On top of a robot's elbow a conduit ends, and its cables spread out and turn down through a plate. They need a cover there against dust and knocks, fitted after the cables are in place and removable without unplugging them. The plate is flat, with four M4 threads 124 mm apart fore and aft and 140 mm across; their centre is the datum. The opening for the cables is 94 mm long and 114 mm wide about it. The conduit, 50 mm in diameter, comes in level from the front and ends 50 mm ahead of the datum, with its axis 34 mm to the right and 29 mm above the plate. A hose and three leads go out at the front again, as a group 23 mm wide, 38 mm to the left and up to 23 mm above the plate. Volume: 300 a year.

It must go down over cables that are already there, so both cable openings are notches in the front wall, open at the bottom. The conduit's has a round top and is 52 to 55 mm wide and 55 mm high; the other is 36 to 39 mm wide and 25 mm high. Round the conduit, the hose and the leads they leave some 15 cm² open in all, so the hood alone would keep off falling dust, but not dust that blows in from the front. Once the hood is on, soft foam, in strips 20 mm deep that bulge on both sides of the wall, is therefore pressed into these gaps from the front, most of it under the conduit and beside the hose and leads; it is pulled out again before the hood comes off. It can't be glued into the hood, as the conduit has only 1 to 2.5 mm to spare on each side when the notch passes over it.

ABS gives a light, tough shell, and its mouth is rounded inside. The notches cut through that rounding, and alone would leave square edges right beside the cables. So their inner edges have a radius of 1 mm; the outer ones, where core and cavity meet, are scraped smooth on each hood. The notches also suit moulding: their sides taper, and the core shuts off on the cavity there, so the mould needs no slides. That keeps it simple, though 300 a year is few for any mould. A folded sheet hood would avoid the mould, but needs welded corners.

Only the front 60 mm stands 63 mm high, for the conduit. Behind it the hood drops to 14 mm and just closes the rest of the opening. Walls are 3 mm with 3 degrees of draft and round inside corners. A 3 mm flange carries four 4.5 mm screw holes.

The part in CadQuery (millimetres):

```python
"""Cable hood. z = 0 on the plate, x forward, y to the left; the centre of the four threads is at x = -146, y = 0."""

import cadquery as cq

DRAFT = 2
CLEAR = {3: 3.4, 4: 4.5, 5: 5.5, 6: 6.6, 8: 9, 10: 11, 12: 13.5}
CONDUIT_D = 50
HOOD_X, HOOD_STEP, HOOD_END, HOOD_W, HOOD_LOW, HOOD_H, HOOD_WALL = -200, -152, -92, 150, 14, 63, 3
HOOD_DRAFT = 3  # the mould shuts off on the notched wall
HOOD_NOTCH_R = 1  # on the notches' inner edges, beside the cables; the outer ones lie on the shut-off, and are scraped smooth
HOOD_STEP_R, HOOD_FOOT_R, HOOD_INSET = 2, 1.5, 1  # its inside corners are round; the low step is set in, for its fillet to run round
HOOD_HOLE, HOSE_HOLE, HOSE_HOLE_W, HOOD_SCREWS = (-34, 29), (38, 16), 36, [(x, y) for x in (-208, -84) for y in (-70, 70)]


def drafted(size, radius, x, height, angle=DRAFT):
    """Extrudes a rounded rectangle from the parting plane, narrowing by the draft."""
    face = cq.Sketch().rect(*size).vertices().fillet(radius)
    return cq.Workplane("XY", origin=(x, 0, 0)).placeSketch(face).extrude(height, taper=angle)


def hood_tier(back, high, inset, wall):
    size = (HOOD_END - inset - back - 2 * wall, HOOD_W - 2 * (inset + wall))
    tier = drafted(size, 11 - wall, (back + HOOD_END - inset) / 2, high - wall, HOOD_DRAFT)
    return tier.faces(">Z").edges().fillet(6 - wall)


def hood_block(wall):
    low = hood_tier(HOOD_X, HOOD_LOW, HOOD_INSET, wall)
    solid = low.union(hood_tier(HOOD_STEP, HOOD_H, 0, wall))
    # the hollow corner where the low step meets the high part
    step = cq.selectors.BoxSelector((HOOD_STEP - 1, -HOOD_W, 1), (HOOD_STEP + 8, HOOD_W, HOOD_LOW + 1))
    solid = solid.edges(step).fillet(HOOD_STEP_R + wall)
    if not wall:
        solid = solid.union(drafted((HOOD_END - HOOD_X + 30, HOOD_W + 6), 6, (HOOD_X + HOOD_END) / 2, HOOD_WALL))
        # the foot of the walls, on the flange
        foot = cq.selectors.BoxSelector(
            (HOOD_X - 1, -HOOD_W / 2 - 1, HOOD_WALL - 0.1),
            (HOOD_END + 1, HOOD_W / 2 + 1, HOOD_WALL + 0.1),
        )
        solid = solid.edges(foot).fillet(HOOD_FOOT_R)
    return solid


hood = hood_block(0).cut(hood_block(HOOD_WALL))
rim = hood.faces("<Z").val().innerWires()[0]
hood = hood.newObject(rim.Edges()).fillet(HOOD_FOOT_R + HOOD_WALL)
hood = hood.cut(cq.Workplane("XY").pushPoints(HOOD_SCREWS).circle(CLEAR[4] / 2).extrude(4, both=True))

for (y, z), half, rise in ((HOOD_HOLE, CONDUIT_D / 2 + 1, CONDUIT_D / 2 + 1), (HOSE_HOLE, HOSE_HOLE_W / 2, 9)):
    notch = (
        cq.Sketch()
        .polygon([
            (y - half - 1.5, -1),
            (y + half + 1.5, -1),
            (y + half, z + rise),
            (y - half, z + rise),
            (y - half - 1.5, -1),
        ])
        .vertices(">Y")
        .fillet(rise - 1)
    )
    hood = hood.cut(cq.Workplane("YZ", origin=(HOOD_END - 10, 0, 0)).placeSketch(notch).extrude(30))
    # from the notch's top it runs on down both sides
    top = cq.selectors.NearestToPointSelector((HOOD_END - 2 * HOOD_WALL, y, z + rise))
    hood = hood.edges(top).fillet(HOOD_NOTCH_R)

result = hood
```
